A satellite receiver with a compass stands on a thin mast above a drone's roof. This part fixes the mast to the roof and keeps its heading.

Datum: the roof's upper face, on the mast's axis.
- Roof: laminate, 4.5 mm thick in all, with an 8.2 mm hole. A 2.05 mm dowel hole lies 7 mm to the rear. A thin M8 x 1 nut, 4 mm high, fits underneath.
- Mast: aluminium tube, 6 mm outside and 4 mm inside. Its lower end stands 7 mm up, with a 2.05 mm dowel hole in its rear side 12 mm up.
- The receiver's 2.6 mm lead comes down the mast and on into the body.
- In front, a housing begins 9.5 mm from the axis.

The head weighs about 40 g and sits 105 mm up; a landing counts as 3 g. It stands in the rain. 150 a year.

Everything but two dowel holes is round about one axis, so it is a turned part, in 6061 aluminium with black anodising. At 3 g the head gives only 0.04 kg x 29 m/s² x 0.105 m = 0.12 N m. Heading and a firm seat matter more than strength.

The mast is bonded 20 mm deep in a 6.2 mm bore and rests on a step at its lower end. Below the step a 4 mm hole carries on the tube's bore for the lead. At the bottom of the stem the lead bends away into the body, and a square edge could chafe it there. The hole's edge is therefore rounded to 0.5 mm; the stem's end is 1.4 mm wide there, so 0.9 mm stays flat.

An 18 mm flange, 4 mm thick, spreads the nut's clamping on the laminate and stays 0.5 mm clear of the housing. The M8 x 1 stem is 10 mm long, enough for roof and nut.

One dowel in the flange stops the foot from turning on the roof, and one stops the mast in the foot. The body is 11 mm thick around the second dowel, then slims to 8.4 mm to save weight.

The model, in build123d:

```python
"""Mast foot."""

from build123d import *

BOND = 0.2
DOWEL_D = 2
DOWEL_GRIP = 0.02
DOWEL_TIGHT = DOWEL_D - DOWEL_GRIP
BELLY = 261
BOTTOM_T = 2
BLOCK_H = 30
DECK_T = 3
TOP_T = 1.5
FLOOR = BELLY + BOTTOM_T
DECK = FLOOR + BLOCK_H
ROOF = DECK + DECK_T + TOP_T
TUBE_WALL = 1
MAST_Y, MAST_D, MAST_L, FOOT_H, FOOT_GRIP, FOOT_THREAD, FOOT_STEM = 97, 6, 90, 27, 20, 8, 10
FOOT_D, FOOT_T, FOOT_DOWEL_R, MAST_DOWEL_IN = 18, 4, 7, 5  # the two dowels keep the compass's heading
PUCK_STEM = 15
PUCK_GRIP = 11
DOWN = (Align.CENTER, Align.CENTER, Align.MAX)
FLIP = Rot(180, 0, 0)
TO_REAR = Rot(-90, 0, 0)
FOOT = Pos(0, MAST_Y, ROOF)
MAST = FOOT * Pos(0, 0, FOOT_H - FOOT_GRIP)
PUCK = MAST * Pos(0, 0, MAST_L + PUCK_STEM - PUCK_GRIP)
FOOT_DOWEL = Pos(0, FOOT_DOWEL_R, 0) * FLIP
MAST_DOWELS = [Pos(0, MAST_D, z) * TO_REAR for z in (MAST_DOWEL_IN, MAST_L - MAST_DOWEL_IN)]


def bore(d, depth):
    """A flat-bottomed hole, down from each current location."""
    Cylinder(d / 2, depth, align=DOWN, mode=Mode.SUBTRACT)


def outline(points, plane=Plane.XZ):
    """A sketch of a closed outline; a third number rounds that corner."""
    with BuildSketch(plane) as sketch:
        with BuildLine():
            Polyline([p[:2] for p in points], close=True)
        make_face()
        for x, y, radius in (p for p in points if len(p) == 3):
            fillet(sketch.vertices().sort_by_distance((x, y, 0))[0], radius)
    return sketch.sketch


FOOT_PROFILE = [(FOOT_THREAD / 2 - 0.6, -FOOT_STEM), (FOOT_THREAD / 2, -FOOT_STEM + 0.6), (FOOT_THREAD / 2, -TOP_T), (FOOT_THREAD / 2 - 0.7, -TOP_T), (FOOT_THREAD / 2 - 0.7, 0),
                (FOOT_D / 2, 0), (FOOT_D / 2, FOOT_T), (5.5, FOOT_T), (5.5, 15), (4.2, 17), (4.2, FOOT_H - 0.4), (3.8, FOOT_H)]
FOOT_PIN, PUCK_PIN = (place.inverse() * MAST * p for place, p in zip((FOOT, PUCK), MAST_DOWELS))

seat, way = (MAST_D + BOND) / 2, MAST_D / 2 - TUBE_WALL
with BuildPart() as foot:
    revolve(outline([*FOOT_PROFILE, (seat, FOOT_H), (seat, FOOT_H - FOOT_GRIP), (way, FOOT_H - FOOT_GRIP), (way, -FOOT_STEM, 0.5)]))  # rounded where the lead bends away
    with Locations(FOOT_DOWEL, FOOT_PIN):
        bore(DOWEL_TIGHT, FOOT_T)

result = foot.part
```
